- Covers a roller brush, 160 mm in diameter and 1,200 long, and keeps its spray in. The brush unit is lifted by hand, so 3 kg at most.
- Datum: the brush's axis at mid-length; x rearwards, z up, y along the brush.
- End plates carry threaded M5 tabs at y ±628. Tab faces at x, z: (-124, 58), facing forwards and 15° up; (-51, 91.5), facing up; (138, 58), facing rearwards and 15° up.
- Two 4 mm arms at y ±260 are already in place. They rise through the top from x -92 to 118, and leave through the whole rear side.
- Two ribs at y ±210 support the top at z 91.5.
- A 22 mm wide bundle of hose and cable is tied down on top at (x 86, y 197), running 27° off the y axis, and at (108, 418), 21° off the other way.
- Wet, outdoors; knocks.
- 100 a year.

Three kilograms settles the material. The blank is about 402 × 1,292 mm; in 1.5 mm 5052 it weighs 2 kg, while even 1 mm steel would weigh 4.

The section follows the tabs: a 246 mm top and two sides folded down by 75°, 65 mm in front and 77 behind. The top clears the bristles by 11.5 mm. A 14 mm lip stiffens the front edge.

The arms stand in place first, so the hood has to drop over them. Two 6 mm slots run from just past the front fold through the top and out of the rear edge. They cut the top into three panels, which the front side holds together, and the ribs and end tabs support them. Each slot ends in a round hole on the front side, beyond the fold.

Six 5.5 mm holes take the M5 screws. Each tie passes through a pair of 6.5 mm holes, one on each side of the bundle.

The model, in CadQuery:

```python
"""Hood. Its origin is the ridge at mid-length, where the outer faces of top and front side meet: 116 in front of the brush's axis and 93 above it.

u runs rearwards along x, and w up along z.
"""

import math
import cadquery as cq

HOOD_L, HOOD_W, HOOD_FRONT, HOOD_REAR, HOOD_FOLD, HOOD_SLOT = 1292, 246, 65, 77, 75, 6
HOOD_T, HOOD_LIP, HOOD_LIP_FOLD = 1.5, 14, 40
HOOD_SCREW_Y, HOOD_SCREW_U, HOOD_SCREW_DOWN = 628, 65, 36
ARM_Y = 260
HOSE_D = 12
BRUSH_CABLE_D = 10
BUNDLE = [(232, 150, 6), (186, 240, 6), (192, 320, 6), (238, 440, 6), (260, 496, 42), (320, 568, 86)]  # u, y and w: the right hose, with the brush's cable tied to its front
HOOD_TIES = [(0, 0.55), (2, 0.8)]
TIE_HOLE = 6.5
CLEAR = {3: 3.4, 4: 4.5, 5: 5.5, 6: 6.6, 8: 9}
Z = cq.Vector(0, 0, 1)


def sin(degrees):
    return math.sin(math.radians(degrees))


def cos(degrees):
    return math.cos(math.radians(degrees))


HOOD_SCREWS = [  # u, w and the angle of the face's outward normal
    (-HOOD_SCREW_DOWN * cos(HOOD_FOLD), -HOOD_SCREW_DOWN * sin(HOOD_FOLD), 90 + HOOD_FOLD),
    (HOOD_SCREW_U, 0, 90),
    (HOOD_W + HOOD_SCREW_DOWN * cos(HOOD_FOLD), -HOOD_SCREW_DOWN * sin(HOOD_FOLD), 90 - HOOD_FOLD),
]


def folded(points, t, length):
    """Sheet that lies left of the points, all folded to the left; the bends' inside radius is one thickness."""
    face = [cq.Vector(*p) for p in points]
    left = [Z.cross(b - a).normalized() for a, b in zip(face, face[1:])]
    back = [p + (m + n) * (t / (1 + m.dot(n))) for p, m, n in zip(face, [left[0], *left], [*left, left[-1]])]
    corners = [(p.x, p.y) for p in face + back[::-1]]
    sheet = cq.Workplane("XZ", origin=(0, length / 2, 0)).polyline(corners).close().extrude(length)
    for outer, inner in zip(face[1:-1], back[1:-1]):
        for corner, radius in ((outer, 2 * t), (inner, t)):
            sheet = sheet.edges(cq.selectors.NearestToPointSelector((corner.x, 0, corner.y))).fillet(radius)
    return sheet


BUNDLE_W = HOSE_D + BRUSH_CABLE_D
HOSE_LINE = [cq.Vector(*p) for p in BUNDLE]


def tie_plane(leg, share):
    """On the underside of hose and cable: x runs across from the cable to the hose, and y along them."""
    way = HOSE_LINE[leg + 1] - HOSE_LINE[leg]
    hose, across = HOSE_LINE[leg] + way * share, way.cross(Z).normalized()
    return cq.Plane(hose - across * (BRUSH_CABLE_D / 2) - Z * (HOSE_D / 2), across, Z)


brow = (-HOOD_FRONT * cos(HOOD_FOLD), -HOOD_FRONT * sin(HOOD_FOLD))
lip = (brow[0] - HOOD_LIP * cos(HOOD_FOLD + HOOD_LIP_FOLD), brow[1] - HOOD_LIP * sin(HOOD_FOLD + HOOD_LIP_FOLD))
section = [(HOOD_W + HOOD_REAR * cos(HOOD_FOLD), -HOOD_REAR * sin(HOOD_FOLD)), (HOOD_W, 0), (0, 0), brow, lip]
hood = folded(section, HOOD_T, HOOD_L)

down, out = (-cos(HOOD_FOLD), 0, -sin(HOOD_FOLD)), (-sin(HOOD_FOLD), 0, cos(HOOD_FOLD))
for y in (-ARM_Y, ARM_Y):  # the arms' slots end in a round hole just past the ridge
    slot = cq.Workplane("XY").box(HOOD_W + 40, HOOD_SLOT, 101, centered=(False, True, False)).translate((0, y, -100))
    end = (
        cq.Workplane(cq.Plane((0, y, 0), down, out))
        .workplane(offset=-5)
        .moveTo(-3, -HOOD_SLOT / 2)
        .lineTo(3, -HOOD_SLOT / 2)
        .threePointArc((3 + HOOD_SLOT / 2, 0), (3, HOOD_SLOT / 2))
        .lineTo(-3, HOOD_SLOT / 2)
        .close()
        .extrude(10)
    )
    hood = hood.cut(slot).cut(end)

for u, w, a in HOOD_SCREWS:
    screws = (
        cq.Workplane(cq.Plane((u, 0, w), (0, 1, 0), (cos(a), 0, sin(a))))
        .workplane(offset=-3)
        .pushPoints([(-HOOD_SCREW_Y, 0), (HOOD_SCREW_Y, 0)])
        .circle(CLEAR[5] / 2)
        .extrude(6)
    )
    hood = hood.cut(screws)

for tie in HOOD_TIES:
    holes = (
        cq.Workplane(tie_plane(*tie))
        .pushPoints([(s * (BUNDLE_W / 2 + 2), 0) for s in (-1, 1)])
        .circle(TIE_HOLE / 2)
        .extrude(-HOOD_T)
    )
    hood = hood.cut(holes)

result = hood
```
